Twenty leads rise through a slot in a robot's steel deck. We need a piece that closes the slot, keeps the leads off its edge and holds each in its place. The leads arrive with plugs fitted at both ends.

Datum: slot centre. The slot is 96 × 30 with round ends; the deck around it is flat and free for 15 mm.

Leads as x (diameter), in mm:
- y −7: −42 (3.6), −35 (3.6), −24 (3.5), −11 (3.5), 0 (3.5), 17 (5), 36 (5)
- y 0: −39, −32, −24, −17, −6 (all 3), 9 (3.5), 27 (3.5)
- y 7: −38, −32, −26, −20, −14, 14 (all 3)

Only lead weight and slight vibration act on it. Dry indoor air. Quantity: 120 a year.

Plugs are wider than their leads, so round holes alone would not let them through. I join the holes of each row with a 1 mm slit: the rubber opens for the plug and springs back behind it, which leaves a gap of about 1 mm between the leads. So the piece as drawn does not close the slot. Each slit must become a single pass of the laser from hole to hole, which takes away only some 0.2 mm of rubber and still opens for the plug.

EPDM sheet, 3 mm thick, is soft enough to part at the slit and does not cut the sheaths. Each hole is 0.3 mm smaller than its lead, so it grips without a tie.

The outline is 116 × 50 mm with 10 mm corners. It overlaps the straight edges of the slot by 10 mm, which gives the adhesive a broad seat on the deck.

The piece is flat and its hole pattern may change with the wiring. Laser cutting needs no tool for that; the beam starts inside the holes, where its mark does no harm.

CAD program (build123d, mm):

```python
"""Loom grommet. Covers the deck's slot, and grips each lead; the plugs are pushed through a slit along each row.

The slot's centre is at (0, LOOM_Y), not at the origin; z = 0 lies on the deck.
"""

from build123d import *

LOOM_Y = -38
LOOM_SHEET = (116, 50, 3)
FEED_Y, SIGNAL_Y, SAFETY_Y = LOOM_Y - 7, LOOM_Y, LOOM_Y + 7  # the loom rises in three rows
LOOM = {"plus": (-35, FEED_Y, 3.6), "minus": (-42, FEED_Y, 3.6), "left supply": (36, FEED_Y, 5), "right supply": (17, FEED_Y, 5), "scanner": (0, FEED_Y, 3.5), "nose camera": (-11, FEED_Y, 3.5), "docking camera": (-24, FEED_Y, 3.5),
        "left drive": (27, SIGNAL_Y, 3.5), "right drive": (9, SIGNAL_Y, 3.5), "left sonar": (-6, SIGNAL_Y, 3), "right sonar": (-17, SIGNAL_Y, 3), "front band": (-24, SIGNAL_Y, 3), "rear band": (-32, SIGNAL_Y, 3), "charge sense": (-39, SIGNAL_Y, 3),
        "left brake": (14, SAFETY_Y, 3), "right brake": (-14, SAFETY_Y, 3), "left rear sonar": (-20, SAFETY_Y, 3), "right rear sonar": (-26, SAFETY_Y, 3), "reserve": (-32, SAFETY_Y, 3), "edge": (-38, SAFETY_Y, 3)}
CUT = Mode.SUBTRACT

with BuildPart() as grommet:
    with BuildSketch():
        with Locations((0, LOOM_Y)):
            RectangleRounded(*LOOM_SHEET[:2], 10)
        for x, y, d in LOOM.values():
            with Locations((x, y)):
                Circle(d / 2 - 0.15, mode=CUT)
        for row in (FEED_Y, SIGNAL_Y, SAFETY_Y):
            xs = [x for x, y, _ in LOOM.values() if y == row]
            with Locations(((min(xs) + max(xs)) / 2, row)):
                Rectangle(max(xs) - min(xs), 1, mode=CUT)
    extrude(amount=LOOM_SHEET[2])

result = grommet.part
```
